Lower half of a folding quadcopter's body. Datum: ground z 0, nose −y, centreline x 0, millimetres.
- Frame closes it at z 33.2, half-width 22.8, y −72.8 to 61; its 3.6 spigots reach z 29.5 on the hinge axes.
- Four arms, 12 wide, bore 6.2, z 24.6 to 33, hinged at (±43.3, ±55.3), 35° off x when open; front folds 105° back, rear 133° forward, clicking at each end. A 1.5 mm O-ring round each hinge post is squeezed between the arm and the frame, z 33 to 34.2.
- Cover bosses end at z 31, (±17.1, ±44).
- Nose camera tilts 90° down on 3 mm trunnions at y −65.8, z 21.7; a 1.5 mm O-ring on each, squeezed between the camera's collar at x ±9.35 and the saddle, holds the tilt; panel 27.8 wide before it.
- Down camera, 6.5 square, at y −38, z 16.6; video board at z 23, holes (11.2, −52), (−11.2, −22).
- Battery, 27.8 wide, z 15.3 to 26.2, slides from the tail to y −10, onto a plug 9 x 4.5; 12-wide latch ends at y 56.5.
- 20 N on a foot, 46 from the hinge; 100,000 a year.

Nearly everything drops in from above, so this is an open tub that a mould can pull straight up and down. I mould it in ABS with a 1 mm floor and sides that lean 3°.

The hinges decide the structure. 20 N at 46 mm is 0.92 N m, and a 6 mm post standing alone would see 43 MPa even if solid. So each post rises to z 34.2 and has a socket for the frame's spigot; a screw from below ties them, and the post is held at both ends. Beside it stand a gusseted stop for the open arm and a grooved finger, 1.35 mm thick at its root, that gives the click. The end of each front slot stops the folded arm.

The camera's saddles are open at the top, with gussets behind them. A bulkhead at y −12.2 carries the battery's connector in a notch, and a window in the floor catches the latch. Slots in the floor vent the battery and the video board.

CAD program (build123d, mm):

```python
"""Belly."""

import math
from build123d import *

ROTOR_X, ROTOR_Y = 90, 88  # rotor axes from the middle
SWEEP = 35  # open arms, from the cross axis
ARM_L = 57  # hinge to rotor
FOLD_OUTER = 105
WALL = 1.15
THIN = 1.0
PLAY = 0.1
BIG_CLEAR = 1.9
BIG_SINK = 3.7
SMALL_PILOT = 1.1
BELLY_Z, CHINE_Z, SPLIT = 14.2, 16.2, 33.2  # underside, top of its bevel, seam between belly and frame
FLOOR_Z = BELLY_Z + THIN
HALF, NOSE_HALF, TAIL_HALF = 22.8, 16.8, 19.6  # half widths at the seam
NOSE_Y, WAIST_FRONT, WAIST_REAR, TAIL_Y = -74, -36, 30, 61
SIDE_LEAN, CHIN_LEAN, BEVEL = 3, 6, 0.9
CHIN_Y = -72.8  # the belly's front at the seam
POST_X, POST_Y, POST_TOP, POST_SEAT = 17.1, 44, 31, 29.8  # four cover screws
COVER_POSTS = [(sx * POST_X, sy * POST_Y) for sy in (-1, 1) for sx in (1, -1)]
CHEEK_PAD_Z = 24
CHEEK_PAD_X = 18.6
PANEL_HALF = 13.9
SHOULDER_W, SHOULDER_TIP, SHOULDER_ROOT, SHOULDER_R = 16, -49, -93, 6.8
SHOULDER_LOW = 21.6
CHEEK_Z = 24.4
HEEL = 4  # the arm's square heel, behind the hinge
SLOT_L = 20.3  # open length of a rear shoulder's folding side, behind the hinge
ROOT_BEAD = 0.7  # a bead round each shoulder, where it leaves the body
PIVOT_D, HUB_D, PIVOT_FOOT_D = 6, 8.4, 7.7  # the post stands in the belly
PIVOT_TIP, PIVOT_FOOT, HINGE_SEAT = 3.6, 29.5, 28.3  # the frame's spigot, the floor of its socket in the post and the screw's seat
RING_SEAT = 34.2
DETENT_AT, DETENT_R, DETENT_W, DETENT_ROOT, DETENT_TIP, DETENT_TOP = 190, 4.9, 6, 1.35, 1.2, 31.6
RIDGE_R, RIDGE_Z, RIDGE_LAND = 5.5, 30.2, 0.3
ARM_W = 12
ARM_LOW = 24.6
CAM_Y = -65.8
CAM_AXIS_Z = 21.7
CAM_W = 16.4
CAM_H = 11.4
TRUNNION_D = 3
TRUNNION_X = 12.3
WASHER_X = 9.35
RING_CORD = 1.5
SADDLE_X = WASHER_X + 0.8 * RING_CORD  # each ring is squeezed 20%; together they hold about 0.025 N m
SENSOR_W = 6.5
BARREL_D = 5.8
DOWN_Y, DOWN_SEAT = -38, 16.6
PACK_W = 27.8
PACK_H = 10
PACK_Z = FLOOR_Z + PLAY
PACK_RIM = PACK_Z + PACK_H
LATCH_W = 12
LATCH_ROOT = 45.5
LATCH_TIP = 56.5
LATCH_GAP = 0.3
JACK_W = 9
JACK_H = 4.5
BULKHEAD_Y = -12.2
VIDEO_Z = 23
VIDEO_SCREWS = [(11.2, -52), (-11.2, -22)]


def tan(degrees):
    return math.tan(math.radians(degrees))


def polar(r, degrees):
    return Vector(r * math.cos(math.radians(degrees)), r * math.sin(math.radians(degrees)))


def level(z):
    return Plane.XY.offset(z)


def post(x, y, d, z0, z1, draft=0.6):
    """A round boss or core pin: d across at z0, narrowing toward z1."""
    high = abs(z1 - z0)
    plane = Plane((x, y, z0), x_dir=(1, 0, 0), z_dir=(0, 0, z1 - z0))
    return Solid.make_cone(d / 2, d / 2 - high * tan(draft), high, plane) if draft else Solid.make_cylinder(d / 2, high, plane)


def lead_in(x, y, d, z, way, deep=0.3):
    """The chamfer at the mouth of a hole of that diameter, which runs up (1) or down (-1) from z."""
    return post(x, y, d + 2 * deep - 0.04, z, z + way * deep, 45)


def pin(x, y, d, z0, z1, draft, point):
    """A post whose end at z1 is chamfered."""
    solid = post(x, y, d, z0, z1, draft)
    return solid.chamfer(point, None, [e for e in solid.edges() if abs(e.center().Z - z1) < 0.01])


def across_x(x0, x1, *points):
    """A prism from x0 to x1 of an outline in y and z."""
    return Solid.extrude(outline(*((x0, y, z) for y, z in points)), (x1 - x0, 0, 0))


def across_y(y0, y1, *points):
    """A prism from y0 to y1 of an outline in x and z."""
    return Solid.extrude(outline(*((x, y0, z) for x, z in points)), (0, y1 - y0, 0))


def drafted(sketch, z0, z1, draft=0.6):
    """The sketch at z0, drawn to z1 and narrowing on the way."""
    face = sketch.face()
    solid = Solid.extrude_taper(face if face.normal_at().Z > 0 else -face, (0, 0, abs(z1 - z0)), draft)
    return (solid if z1 > z0 else solid.mirror(Plane.XY)).translate((0, 0, z0))


def outline(*points):
    return Face(Wire.make_polygon(points))


def rib(x0, x1, y0, y1, z0, z1, draft=0.6):
    """A rib, pad or window: that rectangle at z0, narrowing toward z1."""
    return drafted(outline((x0, y0), (x1, y0), (x1, y1), (x0, y1)), z0, z1, draft)


def block(x0, x1, y0, y1, z0, z1):
    return Solid.make_box(abs(x1 - x0), abs(y1 - y0), abs(z1 - z0), Plane((min(x0, x1), min(y0, y1), min(z0, z1))))


def stack(levels):
    """A solid through (z, face) levels, straight from each to the next."""
    return Solid.make_loft([face.outer_wire().translate((0, 0, z)) for z, face in levels], ruled=True)


def both_sides(*solids, about=Plane.YZ):
    return [*solids, *(s.mirror(about) for s in solids)]


def four_corners(*solids):
    """Solids drawn for one shoulder, at all four."""
    return both_sides(*(s.moved(pod) for pod in PODS[:2] for s in solids))


def gusset(x0, x1, y0, y1, z0, z1):
    """A rib that stands z1 high at x0 and runs out at x1."""
    return stack([(z0, outline((x0, y0), (x1, y0), (x1, y1), (x0, y1))),
                  (z1, outline((x0, y0 + PLAY), (x0 + (x1 - x0) / 8, y0 + PLAY), (x0 + (x1 - x0) / 8, y1 - PLAY), (x0, y1 - PLAY)))])


PODS = [Location((sx * ROTOR_X, sy * ROTOR_Y, 0), (0, 0, a)) for sx, sy, a in ((1, -1, -SWEEP), (-1, 1, 180 - SWEEP), (-1, -1, 180 + SWEEP), (1, 1, SWEEP))]


def body_plan(grow, nose, corner=1.5):
    """The body from above, grown sideways and at the tail, with its front at y = nose."""
    half, tail = HALF + grow, TAIL_Y + grow
    with BuildSketch() as plan:
        with BuildLine():
            Line((0, nose), (NOSE_HALF + grow, nose))
            TangentArc((half, WAIST_FRONT), (NOSE_HALF + grow, nose), tangent=(0, -1))
            Line((half, WAIST_FRONT), (half, WAIST_REAR))
            TangentArc((half, WAIST_REAR), (TAIL_HALF + grow, tail), tangent=(0, 1))
            Line((TAIL_HALF + grow, tail), (0, tail))
            mirror(about=Plane.YZ)
        make_face()
        fillet([v for v in plan.vertices() if abs(v.X) > 1 and (v.Y < nose + 1 or v.Y > tail - 1)], corner)
    return plan.face()


def belly_level(z, inset=0.0, corner=1.5, front=0.0):
    down = SPLIT - z
    return z, body_plan(-down * tan(SIDE_LEAN) - inset, CHIN_Y + down * tan(CHIN_LEAN) + inset + front, corner)


def shoulder_plan(inset=0.0, root=SHOULDER_ROOT):
    with BuildSketch() as plan:
        with Locations((root, 0)):
            Rectangle(SHOULDER_TIP - inset - root, SHOULDER_W - 2 * inset, align=(Align.MIN, Align.CENTER))
        fillet(plan.vertices().group_by(Axis.X)[-1], SHOULDER_R - inset)
    return plan.face()


def shoulder_half(z, edge, grow=0.0):
    """A shoulder from the seam to its top or bottom at z, with that edge rounded."""
    solid = drafted(shoulder_plan(-grow), SPLIT, z, 1.5)
    return solid.fillet(edge, [e for e in solid.edges() if abs(e.center().Z - z) < 0.01 and e.center().X > SHOULDER_ROOT + 1])


def arm_slot(outer_end, inner_end):
    """The slot that an arm swings in; on the folding side it ends so far behind the hinge, outside and inside the wall."""
    stop, side = -ARM_L - HEEL - 0.05, SHOULDER_W / 2 + 1
    return drafted(outline((stop, -side), (SHOULDER_TIP + 2, -side), (SHOULDER_TIP + 2, side), (-ARM_L - outer_end, side), (-ARM_L - inner_end, 5), (stop, -3)), SPLIT + 0.01, CHEEK_Z, 0.5)


def belly_rooms():
    """The hollow of the belly and its shoulders, the slots that the arms swing in, and the mouths for nose panel and battery."""
    hollow = stack([belly_level(z, inset, 0.5, WALL - THIN) for z, inset in ((FLOOR_Z, THIN + 0.5), (CHINE_Z + 0.3, THIN), (SPLIT + 1, THIN))])
    room = drafted(shoulder_plan(WALL - 0.03, SHOULDER_ROOT - 1), SPLIT + 1, SHOULDER_LOW + WALL, 1.5)
    # The end of a front slot is the stop of the folded arm's side
    normal = polar(1, FOLD_OUTER - 90)
    front = arm_slot(*((ARM_W / 2 + 0.07 + normal.Y * y) / normal.X for y in (SHOULDER_W / 2 + 1, 5)))
    slots = both_sides(front.moved(PODS[0]), arm_slot(SLOT_L, SLOT_L).moved(PODS[1]))
    mouths = [rib(-PANEL_HALF - 0.3, PANEL_HALF + 0.3, NOSE_Y - 2, CAM_Y, SPLIT + 1, FLOOR_Z), rib(-PACK_W / 2 - 0.4, PACK_W / 2 + 0.4, TAIL_Y - 5, TAIL_Y + 3, SPLIT + 1, FLOOR_Z)]
    return [hollow, *four_corners(room), *slots, *mouths]


def belly_counterbores():
    return [post(x, y, BIG_SINK + 0.3, BELLY_Z, POST_SEAT) for x, y in COVER_POSTS] + four_corners(post(-ARM_L, 0, BIG_SINK, SHOULDER_LOW, HINGE_SEAT))


def ridge(grow=0.0):
    """A detent's ridge in plan, about the hinge, pointing along +x with flanks at 45 degrees."""
    tip, root = RIDGE_R + grow, HUB_D / 2 - 0.7
    half = RIDGE_LAND / 2 + RIDGE_R - root
    return outline((root, -half), (tip, grow - RIDGE_LAND / 2), (tip, RIDGE_LAND / 2 - grow), (root, half))


def detent_finger():
    """A tapered blade with a groove in its tip, which the ridge presses 0.03."""
    section = lambda inner, thick, half: outline((inner, -half), (inner + thick, -half), (inner + thick, half), (inner, half))
    finger = stack([(SHOULDER_LOW + WALL, section(DETENT_R - PLAY, DETENT_ROOT, DETENT_W / 2)), (DETENT_TOP, section(DETENT_R, DETENT_TIP, DETENT_W / 2 - PLAY))])
    groove = Solid.extrude(ridge(0.05).translate((-0.03, 0, RIDGE_Z - 0.3)), (0, 0, DETENT_TOP))
    return (finger - groove).moved(Location((-ARM_L, 0), DETENT_AT))


def sensor_ribs(z0, z1):
    """Two ribs that hold a camera module square by its sides; their ends at z1 lead it in."""
    inner, way = SENSOR_W / 2 + 0.05, math.copysign(1, z1 - z0)
    return both_sides(across_y(-2.4, 2.4, (inner, z0), (inner + WALL, z0), (inner + WALL, z1), (inner + 0.4, z1), (inner, z1 - way * 0.5)))


with BuildPart() as belly:
    add(stack([belly_level(BELLY_Z, BEVEL), belly_level(CHINE_Z), belly_level(SPLIT)]))
    swollen = stack([belly_level(z, -ROOT_BEAD) for z in (CHINE_Z, SPLIT)])
    add([bead & swollen for bead in four_corners(shoulder_half(SHOULDER_LOW - ROOT_BEAD, 1.5 + ROOT_BEAD, ROOT_BEAD))])
    add(four_corners(shoulder_half(SHOULDER_LOW, 1.5)))
    add(both_sides(drafted(outline((PANEL_HALF + 1.3, CHIN_Y + 0.6), (CHEEK_PAD_X, CHIN_Y + 0.6), (CHEEK_PAD_X + 1.5, -58), (CHEEK_PAD_X - 1, -58)), SPLIT, CHEEK_PAD_Z, 2)))
    add(belly_rooms(), mode=Mode.SUBTRACT)
    # In each shoulder: the stop for the arm's heel with its gusset, the detent finger, and the pivot post with a socket for the frame
    stop, floor = -ARM_L - HEEL, SHOULDER_LOW + WALL
    add(four_corners(rib(stop - 1.4, stop + 0.05, -SHOULDER_W / 2 + 0.6, -4.7, floor, SPLIT, 0.5), gusset(stop - 0.5, stop - 12, -5.85, -4.8, floor, SPLIT), detent_finger(),
                     post(-ARM_L, 0, PIVOT_FOOT_D, floor, ARM_LOW), pin(-ARM_L, 0, PIVOT_D, ARM_LOW, RING_SEAT, 0.5, 0.25)))
    add(four_corners(post(-ARM_L, 0, PIVOT_TIP + PLAY, RING_SEAT, PIVOT_FOOT, 1.5), lead_in(-ARM_L, 0, PIVOT_TIP + PLAY, RING_SEAT, -1), post(-ARM_L, 0, BIG_CLEAR, HINGE_SEAT, PIVOT_FOOT, 0)), mode=Mode.SUBTRACT)
    # Posts for the cover screws, tied to the walls
    inside = stack([belly_level(BELLY_Z, BEVEL + 0.3), belly_level(CHINE_Z, 0.3), belly_level(SPLIT, 0.3)])
    ties = both_sides(*(rib(POST_X, HALF - 2.1, y - 2.2, y + 2.2, FLOOR_Z, SHOULDER_LOW + WALL) for y in (-POST_Y, POST_Y)))
    add([solid & inside for solid in (*(post(x, y, 6, FLOOR_Z, POST_TOP) for x, y in COVER_POSTS), *ties)])
    add(belly_counterbores(), mode=Mode.SUBTRACT)
    add([post(x, y, BIG_CLEAR, POST_SEAT, POST_TOP, 0) for x, y in COVER_POSTS], mode=Mode.SUBTRACT)
    # Saddles of the nose camera, with lead-ins and gussets against the rings' push, and the opening that it tilts into
    horn = CAM_AXIS_Z + 3.8
    add(both_sides(rib(SADDLE_X - 0.07, SADDLE_X + 1.4, CAM_Y - 3.9, CAM_Y + 3.9, FLOOR_Z, horn), *(gusset(SADDLE_X + 1.1, SADDLE_X + 4.6, y - 0.5, y + 0.5, FLOOR_Z, horn - 2) for y in (CAM_Y - 2.9, CAM_Y + 2.9))))
    add(both_sides(across_y(CAM_Y - 4, CAM_Y + 4, (SADDLE_X - PLAY, horn - 1.4), (SADDLE_X + 0.6, horn), (SADDLE_X - PLAY, horn))), mode=Mode.SUBTRACT)
    with BuildSketch(Plane.YZ):
        with Locations((CAM_Y, CAM_AXIS_Z)):
            Circle(TRUNNION_D / 2 + PLAY)
            Polygon((-1.6, 0), (1.6, 0), (1.75, 4), (-1.75, 4), align=None)
    extrude(amount=TRUNNION_X, both=True, mode=Mode.SUBTRACT)
    add(block(-CAM_W / 2 - 0.3, CAM_W / 2 + 0.3, NOSE_Y, CAM_Y + CAM_H / 2 + 0.05, BELLY_Z, FLOOR_Z), mode=Mode.SUBTRACT)
    add(rib(-4, 4, CAM_Y + CAM_H / 2 + 0.05, CAM_Y + CAM_H / 2 + 1.15, FLOOR_Z, FLOOR_Z + 2))  # stop at full tilt
    # Seat of the downward camera and posts of the video board
    add([post(0, DOWN_Y, BARREL_D + 2.2 * THIN, FLOOR_Z, DOWN_SEAT), *(r.translate((0, DOWN_Y, 0)) for r in sensor_ribs(FLOOR_Z, DOWN_SEAT + 1.6))])
    add(post(0, DOWN_Y, BARREL_D + 2 * PLAY, BELLY_Z, DOWN_SEAT, 0), mode=Mode.SUBTRACT)
    add([post(x, y, 3.3, FLOOR_Z, VIDEO_Z) for x, y in VIDEO_SCREWS] + [post(-x, y, 1.8, FLOOR_Z, VIDEO_Z) for x, y in VIDEO_SCREWS])
    add([post(x, y, SMALL_PILOT + 0.05, VIDEO_Z, FLOOR_Z + 0.5) for x, y in VIDEO_SCREWS], mode=Mode.SUBTRACT)
    # Battery bay: bulkhead with the connector's notch, guide ribs and the latch window
    add(rib(-8, 8, BULKHEAD_Y - 1.2, BULKHEAD_Y, FLOOR_Z, PACK_RIM, 0.5))
    add(both_sides(gusset(BULKHEAD_Y - 0.9, BULKHEAD_Y - 5.5, 6, 7.3, FLOOR_Z, PACK_RIM - 1).rotate(Axis.Z, 90)))
    add(rib(-JACK_W / 2 - 0.1, JACK_W / 2 + 0.1, BULKHEAD_Y - 2, BULKHEAD_Y + 1, PACK_RIM, PACK_RIM - JACK_H), mode=Mode.SUBTRACT)
    add(both_sides(*(rib(PACK_W / 2 + PLAY, HALF - 1.6, y - 0.6, y + 0.6, FLOOR_Z, FLOOR_Z + 4) for y in (-7, 9, 25))))
    sill = TAIL_Y - (SPLIT - FLOOR_Z) * tan(SIDE_LEAN) - BEVEL / 2
    add(across_x(-PACK_W / 2, PACK_W / 2, (sill - 0.9, FLOOR_Z), (sill + 0.3, FLOOR_Z), (sill + 0.3, FLOOR_Z - 0.5)), mode=Mode.SUBTRACT)
    add(block(-LATCH_W / 2 - 1.5, LATCH_W / 2 + 1.5, LATCH_ROOT, LATCH_TIP + LATCH_GAP, BELLY_Z, FLOOR_Z), mode=Mode.SUBTRACT)
    # Vents under the video board and the battery
    with BuildSketch(level(BELLY_Z)):
        with Locations((0, 16.5)), GridLocations(5, 25.5, 5, 2):
            SlotOverall(23.5, 3.6, rotation=90)
        with Locations((0, -24), (0, -50.5)), GridLocations(3.6, 0, 4, 1):
            SlotOverall(11, 1.8, rotation=90)
    extrude(amount=THIN, mode=Mode.SUBTRACT)

result = belly.part
```
